Chassis of a six-legged camera robot, 50 a year. Millimetres; origin on the middle line between the middle hips, z=0 under the servo tabs, nose toward −y.
- Hip servos, shaft up, enter from outboard: axes (±31,±52.5), (±38.5,0). Case 22.6x12.2, long end 16.7; tab holes at −8.6 and 19.4 along it. Corner long ends face the middle legs, 18° outward; middle ones face the nose.
- Servo holders meet z=−5.6: pegs 6x1.12x1.28 at (0,8.04), (16,8.04) and a screw at (−8.5,6.3) from each shaft, y inboard.
- Camera board: back at y=−49.4, 2.5 headers, two 8.5-deep sockets 22.86 apart; carrier board behind them. Camera cover 30 wide.
- Servo driver, underside z=0: screws (−11,−21.5), (±11,34.5). Leads rise at x=±16.
- Battery socket 5.2x10.2 at (0,32.5).
- Hood screws: (±11.4,−41.5) at z=25.3; (0,43.6).
- From below: tray screws (±12.5,−40.3), (±15.8,31); charger screws (±7.5,35.2).
- A foot lifts with 2.3 N, 113 from its hip.

Everything meets here, so one piece holds all the positions. It is printed in PLA flat on its underside, and seats, bosses and bulkhead rise from the bed.

The plate is 3.2 mm thick. Round each servo it rises by 2.4 mm to the tab plane, as a frame that is open outward so that the servo slides in. Tab screws pass through 2.3 mm holes into the holder below, whose pegs find sockets with 0.1 mm a side.

The bulkhead's rear face lies at y = −38.4: the camera board's back plus 2.5 mm of header and 8.5 mm of socket. The sockets stand in slots through it, and the carrier board screws to its back.

The nose is open by 30.4 mm for the camera, which leaves the front legs on two prongs. Webs of 5.5 mm fill the corners, and a 1.6 mm swell behind spreads the load.

The charger's pilots are blind, 4.8 mm deep, and keep 0.8 mm of plastic under the driver.

The part in CadQuery (millimetres):

```python
"""Deck."""

from math import radians, tan
import cadquery as cq

LAYER = 0.16
EDGE = 0.5
LEAD_IN = 0.3
FIT = 0.3  # a side, where a printed face slides past another
SNUG = 0.1  # a side, where one print is pushed into another that locates it
PILOT_D = 1.6
CLEAR_D = 2.3
INSERT = (3, 3)  # M2 heat-set insert, for the covers that come off: its hole and its length
PILOT_DEPTH = {"seat": 5, "carrier": 5.5, "tray": 5.1, "charger": 30 * LAYER, "insert": 4.5}
SERVO_X = (-5.9, 16.7)
SERVO_W = 12.2
TAB_HOLES = (-8.6, 19.4)
POCKET_X = (SERVO_X[0] - FIT, SERVO_X[1] + FIT)
POCKET_Y = SERVO_W / 2 + FIT
OPEN_Y = -SERVO_W / 2
NOTCH_Y = 4
SEAT_X = (-11.5, 22.3)
SEAT_Y = 8.6
RAMP = 2.4
PEG = (6, 7 * LAYER, 8 * LAYER)  # length, thickness and height
PEGS = [(x, SEAT_Y - PEG[1] / 2) for x in (0, 16)]
HOLDER_SCREW = (-8.5, (NOTCH_Y + SEAT_Y) / 2)
CORNER_HIP = (31, 52.5)
MIDDLE_HIP = 38.5
SERVO_SKEW = 18
DECK_Z = (-5.6, -RAMP)
NOSE_Y = -45
NOSE_GAP = 15.2
PRONG_ROOT_Y = -52
NOSE_WEB = 5.5  # fills the corner behind the camera board, where the front legs bend the deck most
SWELL = (10 * LAYER, -26)  # height and rear end of the swell that spreads their load behind the bulkhead
DECK_SLOT_X = (13.3, 18.4)
DECK_SLOT_Y = (-17, 11)
BULKHEAD_W = 30
HOOD_W = 41
HOOD_TOP = DECK_Z[1] + 185 * LAYER
HOOD_WALL = 12 * LAYER
HOOD_CHEEK = 4
HOOD_SCREW = (11.4, -41.5)
HOOD_LUG = (43.6, 3.6, 15 * LAYER)  # y, radius and seat of the rear screw
BOSS_D = 5
BULKHEAD_TOP = HOOD_TOP - HOOD_WALL
COVER_BACK = NOSE_Y - FIT
HOOK_Y = (NOSE_Y + HOOD_WALL + FIT, NOSE_Y + HOOD_WALL + FIT + 1.2)
HOOK_Z = (2, 10)
PITCH = 2.54
CAM_Y = (-50.6, -49.4)
CAM_ROWS = 22.86
CAM_PINS = [20.2 - PITCH * k for k in range(8)]
CAM_PINS_MID = sum(CAM_PINS) / len(CAM_PINS)
SOCKET_H = 8.5
SOCKET_L = 8 * PITCH + 0.4
HEADER_H = 2.5
BULKHEAD_BACK = CAM_Y[1] + HEADER_H + SOCKET_H
CARRIER_SCREW = (4.7, 15.1)
BUS_Z = 21
PH_PITCH = 2  # JST PH
BUS_WIRES = 4
LEAD_RELIEF = 2.8
DRIVER_Y = 6.5
DRIVER_Z = DECK_Z[1] + 15 * LAYER
DRIVER_SCREWS = [(-11, -28), (-11, 28), (11, 28)]
DRIVER_RESTS = [(11, -20), (0, -8)]
XT30 = (5.2, 10.2)
XT30_Y = 26
TRAY_WALL = 10 * LAYER
TRAY_FRONT_SCREW = (12.5, -40.3)
TRAY_REAR_SCREW = (HOOD_W / 2 - HOOD_WALL - FIT - BOSS_D / 2, 31)
TRAY_SCREWS = [(side * x, y) for x, y in (TRAY_FRONT_SCREW, TRAY_REAR_SCREW) for side in (1, -1)]
CHARGER_SCREWS = [(side * 7.5, 35.2) for side in (1, -1)]
LEGS = {  # side, row and hand
    "front right": (1, -1, 1),
    "middle left": (-1, 0, 1),
    "rear left": (-1, 1, 1),
    "front left": (-1, -1, -1),
    "middle right": (1, 0, -1),
    "rear right": (1, 1, -1),
}


def hip_place(side, row, angle):
    """A frame on a hip's axis, in the body, with its x at that heading."""
    x, y = CORNER_HIP if row else (MIDDLE_HIP, 0)
    return cq.Location((side * x, row * y, 0), (0, 0, 1), angle if side > 0 else 180 - angle)


def seat_place(side, row):
    """A hip servo's frame in the body."""
    return hip_place(side, row, -row * (90 - SERVO_SKEW) if row else -90)


def block(x, y, z):
    """A box between two values on each axis."""
    size = [abs(b - a) for a, b in (x, y, z)]
    return cq.Workplane("XY").box(*size).translate((sum(x) / 2, sum(y) / 2, sum(z) / 2))


def rods(points, diameter, z):
    """Upright cylinders at those points, between two heights."""
    return cq.Workplane("XY", origin=(0, 0, z[0])).pushPoints(points).circle(diameter / 2).extrude(z[1] - z[0])


def about(size, middle=0):
    return (middle - size / 2, middle + size / 2)


def hook_outline(play=0.0):
    """A hook of the camera cover, from the side; its top rises at 45 degrees, so that it prints."""
    back, low, high = HOOK_Y[1] + play, HOOK_Z[0] - play, HOOK_Z[1] + play
    return [(COVER_BACK, low), (back, low), (back, high), (COVER_BACK, high + back - COVER_BACK)]


def xt30_window(z):
    """The way for the battery's socket, between those two heights."""
    width, length = XT30[0] + 2 * FIT, XT30[1] + 2 * FIT
    y = DRIVER_Y + XT30_Y
    return block(about(width), about(length, y), z).union(funnel(width, length).translate((0, y, z[1] - LEAD_IN)))


def funnel(width, length):
    """The lead-in of a square hole, which opens upward from z = 0."""
    return (
        cq.Workplane("XY")
        .rect(width, length)
        .workplane(offset=LEAD_IN)
        .rect(width + 2 * LEAD_IN, length + 2 * LEAD_IN)
        .loft()
    )


def pocket(floor):
    """A servo's pocket down to that height, with a lead-in at its open flank."""
    (near, far), mouth = POCKET_X, OPEN_Y + EDGE
    half = [(0, POCKET_Y), (0, mouth), (2 * EDGE, mouth - 2 * EDGE)]
    outline = [(near - x, y) for x, y in half] + [(far + x, y) for x, y in reversed(half)]
    return cq.Workplane("XY", origin=(0, 0, floor)).polyline(outline).close().extrude(-floor)


def pilot(depth):
    """A tapping screw's pilot, with its lead-in, upward from z = 0."""
    r = PILOT_D / 2
    return (
        cq.Workplane("XZ")
        .polyline([(0, 0), (r + LEAD_IN, 0), (r, LEAD_IN), (r, depth), (0, depth)])
        .close()
        .revolve(360, (0, 0, 0), (0, 1, 0))
    )


bottom, top = DECK_Z
front, middle, rear = (seat_place(1, row) for row in (-1, 0, 1))
spots = [(front, SEAT_X[0], SEAT_Y + RAMP), (front, SEAT_X[0], SEAT_Y), (front, SEAT_X[1], SEAT_Y), (middle, SEAT_X[1], -SEAT_Y),
         (middle, SEAT_X[0], -SEAT_Y), (rear, SEAT_X[1], -SEAT_Y), (rear, SEAT_X[0], -SEAT_Y)]
right = [(NOSE_GAP - NOSE_WEB, NOSE_Y), (NOSE_GAP, NOSE_Y - NOSE_WEB), (NOSE_GAP, PRONG_ROOT_Y),
         *[(place * cq.Location((x, y, 0))).toTuple()[0][:2] for place, x, y in spots]]

# a hip seat: a ramp up to a frame that is open outward
seat = (
    cq.Workplane("YZ", origin=(SEAT_X[0], 0, 0))
    .polyline([(OPEN_Y, bottom), (SEAT_Y + RAMP, bottom), (SEAT_Y + RAMP, top), (SEAT_Y, 0), (OPEN_Y, 0)])
    .close()
    .extrude(SEAT_X[1] - SEAT_X[0])
    .cut(pocket(bottom))
    .cut(rods([(x, 0) for x in TAB_HOLES], CLEAR_D, (bottom, 0)))
)
seats = {1: seat, -1: seat.mirror("XZ")}

# sockets for the holder's pegs and the pilot of its screw
socket = pilot(PILOT_DEPTH["seat"]).translate((*HOLDER_SCREW, bottom))
for x, y in PEGS:
    socket = socket.union(block(about(PEG[0] + 2 * SNUG, x), about(PEG[1] + 2 * SNUG, y), (bottom, bottom + PEG[2] + 2 * LAYER)))
sockets = {1: socket, -1: socket.mirror("XZ")}

part = (
    cq.Workplane("XY", origin=(0, 0, bottom))
    .polyline(right + [(-x, y) for x, y in reversed(right)])
    .close()
    .extrude(top - bottom)
)

# slots for the leads
part = part.cut(
    cq.Workplane("XY", origin=(0, 0, bottom))
    .pushPoints([(side * sum(DECK_SLOT_X) / 2, sum(DECK_SLOT_Y) / 2) for side in (1, -1)])
    .rect(DECK_SLOT_X[1] - DECK_SLOT_X[0], DECK_SLOT_Y[1] - DECK_SLOT_Y[0])
    .extrude(top - bottom)
    .edges("|Z")
    .fillet(1)
)

for side, row, hand in LEGS.values():
    place = seat_place(side, row)
    part = part.union(seats[hand].val().moved(place)).cut(sockets[hand].val().moved(place))

# bulkhead, with slots for the camera board's sockets and a relief for the bus header's leads
part = part.union(
    block(about(BULKHEAD_W), (NOSE_Y, BULKHEAD_BACK), (top, BULKHEAD_TOP)).edges("|Y and >Z").chamfer(EDGE)
)
part = part.cut(
    cq.Workplane("XZ", origin=(0, BULKHEAD_BACK, 0))
    .pushPoints([(side * CAM_ROWS / 2, CAM_PINS_MID) for side in (1, -1)])
    .rect(PITCH + 2 * FIT, SOCKET_L + 2 * FIT)
    .extrude(BULKHEAD_BACK - NOSE_Y)
)
part = part.cut(
    block(about(BUS_WIRES * PH_PITCH + 1), (BULKHEAD_BACK - LEAD_RELIEF, BULKHEAD_BACK), (BUS_Z - LEAD_RELIEF / 2, BULKHEAD_TOP))
)
part = part.cut(
    cq.Workplane("XZ", origin=(0, BULKHEAD_BACK, 0))
    .pushPoints([(side * CARRIER_SCREW[0], CARRIER_SCREW[1]) for side in (1, -1)])
    .circle(PILOT_D / 2)
    .extrude(PILOT_DEPTH["carrier"])
)

# a swell on each side of it, inside the hood
wall = HOOD_W / 2 - HOOD_WALL - FIT
cheek = NOSE_Y + HOOD_CHEEK + HOOD_WALL * tan(radians(22.5)) + FIT
swell = [(BULKHEAD_W / 2, cheek - wall + BULKHEAD_W / 2), (wall, cheek), (wall, SWELL[1]), (BULKHEAD_W / 2, SWELL[1])]
for side in (1, -1):
    part = part.union(
        cq.Workplane("XY", origin=(0, 0, top)).polyline([(side * x, y) for x, y in swell]).close().extrude(SWELL[0])
    )

# notches for the camera cover's hooks
for side in (1, -1):
    part = part.cut(
        cq.Workplane("YZ", origin=(side * CAM_ROWS / 2, 0, 0))
        .polyline(hook_outline(FIT))
        .close()
        .extrude(side * BULKHEAD_W / 2)
    )

# holes for the inserts of the hood's screws
hood_screws = [(side * HOOD_SCREW[0], HOOD_SCREW[1]) for side in (1, -1)]
part = part.cut(rods(hood_screws, INSERT[0], (BULKHEAD_TOP - PILOT_DEPTH["insert"], BULKHEAD_TOP)))
part = part.cut(rods([(0, HOOD_LUG[0])], INSERT[0], (top - PILOT_DEPTH["insert"], top)))

# bosses and rests for the servo driver, and the window that guides its socket
driver_screws = [(x, DRIVER_Y + y) for x, y in DRIVER_SCREWS]
driver_rests = [(x, DRIVER_Y + y) for x, y in DRIVER_RESTS]
part = part.union(rods(driver_screws + driver_rests, BOSS_D, (top, DRIVER_Z)))
part = part.cut(rods(driver_screws, PILOT_D, (bottom, DRIVER_Z)))
part = part.cut(xt30_window(DECK_Z))

# pilots for the tray's screws; the rear ones have bosses, which locate the hood
tray_bosses = [(side * TRAY_REAR_SCREW[0], TRAY_REAR_SCREW[1]) for side in (1, -1)]
part = part.union(rods(tray_bosses, BOSS_D, (top, top + TRAY_WALL)).faces(">Z").edges().chamfer(EDGE))
part = part.cut(rods(TRAY_SCREWS, PILOT_D, (bottom, bottom + PILOT_DEPTH["tray"])))

# bosses and blind pilots for the charger's screws, which come up through the tray
part = part.union(rods(CHARGER_SCREWS, BOSS_D, (bottom, DRIVER_Z)))
for x, y in CHARGER_SCREWS:
    part = part.cut(pilot(PILOT_DEPTH["charger"]).translate((x, y, bottom)))

result = part
```
